At the shoulder end of a robot's upper arm, a round well gives access to the screws that hold the arm to its reducer. It must be shut against weld spatter and dust, and opened now and then for service. From the well's centre: the opening is 132 mm across, the machined face round it about 161 mm. Six M4 threads lie in that face, evenly spaced on a 146 mm circle. Leads run up the arm nearby, so keep the part low and without sharp edges. It carries no load beyond a knock, and holds no grease or pressure. It rides on the moving arm, so weight counts a little. 100 a year.

Nothing here needs depth or a seal, so a flat disc will do: 3 mm aluminium 5052, laser-cut to 162 mm. Aluminium keeps the moving weight to about 170 g.

The diameter follows from the face. The disc overlaps the 132 mm opening by 15 mm all round and covers the machined face, past whose rim it reaches by less than 1 mm. Six 4.5 mm holes on the 146 mm circle leave nearly 6 mm of metal to the edge.

The sheet is stiff enough to lie flat between screws 73 mm apart. With M4 heads on top, it stands only 7 mm proud of the face.

The laser makes outline and holes in one cut. The disc is then deburred all over, because leads and hands pass close by, and powder coated.

The part in CadQuery (millimetres):

```python
"""J2 cap: it shuts the well at the shoulder, J2.

The origin lies on the well's axis, 201 inside the machined face; the disc lies on that face, at y = -201, and its outside looks along -y.
"""

import cadquery as cq

CLEARANCE = {3: 3.4, 4: 4.5, 5: 5.5, 6: 6.6, 8: 9, 10: 11, 12: 13.5, 16: 17.5}
ARM_OUTSIDE = -201
WELL = 132  # well for the reducer's screws
CAP_SHEET = 3

result = (
    cq.Workplane("XZ", origin=(0, ARM_OUTSIDE, 0))
    .circle(WELL / 2 + 15)
    .polarArray((WELL + 14) / 2, 0, 360, 6)
    .circle(CLEARANCE[4] / 2)
    .extrude(CAP_SHEET)
)
```
